- Job: give a rubber lip seal a surface to run on, at the output end of a servo motor whose shaft is not hardened.
- Shaft seat: 15.004 across. The sleeve may start at the mounting face and must end at a circlip, 13 behind that face.
- Seal: 20 x 30 x 7 in fluororubber, from 5 to 12 behind the face. It is pushed in from the front, over the sleeve, after the sleeve is in place.
- Speed: up to 6000 rpm, either way.
- Surroundings: oil mist, splashed coolant and fine grit.
- It has to turn with the shaft and let nothing through underneath.
- 3,000 pieces a year.

The lip rubs at π × 0.020 × 100 = 6.3 m/s with grit about, so the surface must be hard and fine. I take 100Cr6, turned with stock left on, hardened, then ground inside and outside. Hardening this small ring costs less than hardening and regrinding a long shaft.

The bore is 14.98, so it is 0.024 tight on the shaft. That fit both drives the sleeve and seals beneath it. Outside it is ground to the seal's 20, which leaves a wall of 2.5.

It fills the whole 13 mm up to the circlip, so the lip stands well inside both ends. The front edge has a lead-in 1 deep and 2.7 long, about 20° to the axis, because the lip has to climb over it when the seal goes in. A seal for 20 needs a lead-in from 18 or less, and this one starts at 18. A plain 0.6 chamfer at 45° would leave the front 18.8 across, about as wide as the relaxed lip, which can fold or be cut there. After grinding, the lead-in's end is polished to a radius of 2, so that it runs smoothly into the ground surface. The sleeve has its full 20 from 3.1 behind the face, 1.9 ahead of the seal. The other edges get 0.3.

CAD program (CadQuery, mm):

```python
"""Seal sleeve."""

import cadquery as cq

front_bearing, front_bearing_at = (15, 35, 11), 14  # the 6202 behind the circlip: bore, outside, width; and its start behind the mounting face
circlip_t = 1
sleeve_d, sleeve_fit = 20, 0.02
lead_in, lead_in_l, lead_in_r = 1, 2.7, 2  # for the seal's lip: depth, length, and the radius at its end

circlip_at = front_bearing_at - circlip_t
sleeve_bore = front_bearing[0] - sleeve_fit

inside, outside = sleeve_bore / 2, sleeve_d / 2

sleeve = (
    cq.Workplane("XZ")
    .polyline([
        (inside, 0),
        (outside - lead_in, 0),
        (outside, lead_in_l),
        (outside, circlip_at),
        (inside, circlip_at),
    ])
    .close()
    .revolve(360, (0, 0), (0, 1))
    .edges(cq.selectors.NearestToPointSelector((0, 0, lead_in_l)))
    .fillet(lead_in_r)  # the lead-in's end, polished round after grinding
    .faces(">Z").edges().chamfer(0.3)
    .faces("<Z").edges(cq.selectors.RadiusNthSelector(0)).chamfer(0.3)
)

result = sleeve
```
